Please design the seal between a rectangular vacuum tank and its hinged lid.

The seal lies on a flat rim around the tank's inner wall. That wall's outside measures 1,312 x 1,092 mm, with square corners, and its weld may spread 7 mm onto the rim. Further out, a safety frame begins at 1,380 x 1,160 mm. All are centred on the tank.

The wall stands 11 mm above the rim, and the flat lid comes to rest on it. Before vacuum builds, lid weight and drive together can press with about 3.7 kN. The seal then faces full vacuum from inside, steam near 100 °C, and food. It must be replaceable on site. 120 a year.

Only a soft material will close at this force, and it must stand steam and touch food: closed-cell silicone sponge. It is cut in one piece from 15 mm sheet, so no joint can leak, and is glued to the rim.

The lid stops 11 mm above the rim, so the sponge is squeezed by 4 mm, or 27%. Vacuum cannot crush it further.

The strip is 18 mm wide. Its inner edge, 1,326 x 1,106 mm, clears the weld along the sides; its outer edge, 1,362 x 1,142 mm, stays 9 mm from the safety frame. The corners are rounded about the wall's own corners, 7 mm inside and 25 mm outside, so the width stays 18 mm there and the weld has its 7 mm all round. An inner radius of 10 mm would pass the wall's square corners at only 5.8 mm, and the seal could lie 1.2 mm on the weld there.

Air pushes it inward with 0.1 MPa x 11 mm = 1.1 N per mm of length, about 0.06 MPa of shear in the glue. The closing force is only 3,700 N over 89,000 mm², or 42 kPa, so a soft grade must be chosen and tried on a tank.

CAD program (CadQuery, mm):

```python
"""Lid seal."""

import cadquery as cq

BEAD_ROOM = 7
SEAL_W = 18
SEAL_T = 15
LINER_L = 1300
LINER_W = 1080
LINER_T = 6
LINER_OUT, LINER_END = LINER_W / 2 + LINER_T, LINER_L / 2 + LINER_T

# Rounded about the wall's square corners, to clear the weld there too
opening = (
    cq.Workplane("XY")
    .rect(2 * (LINER_END + BEAD_ROOM), 2 * (LINER_OUT + BEAD_ROOM))
    .extrude(SEAL_T)
    .edges("|Z")
    .fillet(BEAD_ROOM)
)
seal = (
    cq.Workplane("XY")
    .rect(2 * (LINER_END + BEAD_ROOM + SEAL_W), 2 * (LINER_OUT + BEAD_ROOM + SEAL_W))
    .extrude(SEAL_T)
    .edges("|Z")
    .fillet(BEAD_ROOM + SEAL_W)
    .cut(opening)
)

result = seal
```
